- Toothed segment that turns a delivery robot's door through 100° in 2.5 s, many times a day, without grease near the goods.
- Datum: door axis, and the underside of the steel door carrier that it is screwed to.
- Pinion: brass, module 1, 20 teeth, 20° pressure angle. Its axis is 100.2 mm from the door's; its teeth stand from 1 to 10 mm below the carrier. The door must turn nine times slower.
- Seen from the segment's middle, the pinion travels from 50° on one side to 50° on the other.
- Carrier: four 3.4 mm holes on a 78 mm radius, at 16° and 48° either side of the middle. Screws of 2.9 mm come from above. A 6 mm hole on the same radius lies in the middle.
- Largest drive torque at the door: 4.5 N m.
- Yearly need: 3,000.

Nine to one with a 20-tooth pinion asks for a wheel of 180 teeth, 90 mm in pitch radius. Only an arc of it is used. I mould 56 teeth, 112°, which leaves 6° spare at each end of the travel.

Acetal runs dry against brass. The tooth force is 4.5 / 0.09 = 50 N. Over the 7 mm that both gears share, a module 1 tooth bends at about 50 / (7 × 0.47) = 15 MPa, which acetal bears.

The teeth are 8 mm wide on a thin rim. Inside it a web of 2.5 mm lies flat on the carrier and reaches in to radius 71 mm. A solid 8 mm segment would sink and warp as it cools, and spoil the pitch.

Four drafted bosses under the web, cored 2.3 mm, take the thread-forming screws. The gate is in the middle of the web, under the carrier's 6 mm hole, so its stub does not lift the part. The teeth are thinned by 0.1 mm for backlash.

The part in CadQuery (millimetres):

```python
"""Door sector. Its web lies against the carrier at z = 0."""

import math
import cadquery as cq

MODULE = 1
SECTOR_TEETH = 180
BACKLASH = 0.1
SECTOR_HALF, SECTOR_W, SECTOR_IN, SECTOR_RIM, SECTOR_WEB = 56, 8, 71, 86, 2.5
SECTOR_SCREW_R = 78
SECTOR_SCREWS = (-48, -16, 16, 48)
BELOW = (0, 0, -1)


def tan(degrees):
    return math.tan(math.radians(degrees))


def polar(r, bearing):
    """x and y of the place at r from the door's axis, so many degrees from the segment's middle, which lies toward -y."""
    return r * math.sin(math.radians(bearing)), -r * math.cos(math.radians(bearing))


def peg(d, length, lean, place, direction=(0, 0, 1)):
    """A drafted round that is d across at its place and widens along the direction."""
    return cq.Workplane(obj=cq.Solid.makeCone(d / 2, d / 2 + length * tan(lean), length, cq.Vector(*place), cq.Vector(*direction)))


def toothed(teeth, first, count):
    """The outline of a segment with so many involute teeth of a wheel of 'teeth', the first at that angle from x; 20 degrees pressure angle."""
    pitch, step, pressure = MODULE * teeth / 2, 360 / teeth, math.radians(20)
    base, root, tip = pitch * math.cos(pressure), pitch - 1.25 * MODULE, pitch + MODULE

    def involute(r):
        a = math.acos(min(base / r, 1))
        return math.tan(a) - a

    def half(r):
        return math.degrees((math.pi * MODULE / 2 - BACKLASH) / 2 / pitch + involute(pitch) - involute(r))

    def point(r, angle):
        return r * math.cos(math.radians(angle)), r * math.sin(math.radians(angle))

    wheel = cq.Workplane("XY").lineTo(*point(root, first - step + half(root)))
    for k in range(count):
        middle = first + k * step
        wheel = (
            wheel.lineTo(*point(root, middle - half(root)))
            .threePointArc(point(pitch, middle - half(pitch)), point(tip, middle - half(tip)))
            .lineTo(*point(tip, middle + half(tip)))
            .threePointArc(point(pitch, middle + half(pitch)), point(root, middle + half(root)))
        )
    return wheel.lineTo(*point(root, first + count * step - half(root))).close()


step = 360 / SECTOR_TEETH
sector = (
    toothed(SECTOR_TEETH, -90 - SECTOR_HALF + step / 2, round(2 * SECTOR_HALF / step))
    .extrude(-SECTOR_W)
    .cut(cq.Workplane("XY").circle(SECTOR_IN).extrude(-SECTOR_W))
    .cut(peg(2 * SECTOR_RIM, SECTOR_W, 2, (0, 0, -SECTOR_WEB), BELOW))
)
screws = [polar(SECTOR_SCREW_R, bearing) for bearing in SECTOR_SCREWS]
for x, y in screws:
    sector = sector.union(peg(6.2, SECTOR_W, 2, (x, y, -SECTOR_W)))
sector = sector.cut(cq.Workplane("XY").pushPoints(screws).circle(2.3 / 2).extrude(-SECTOR_W))

result = sector
```
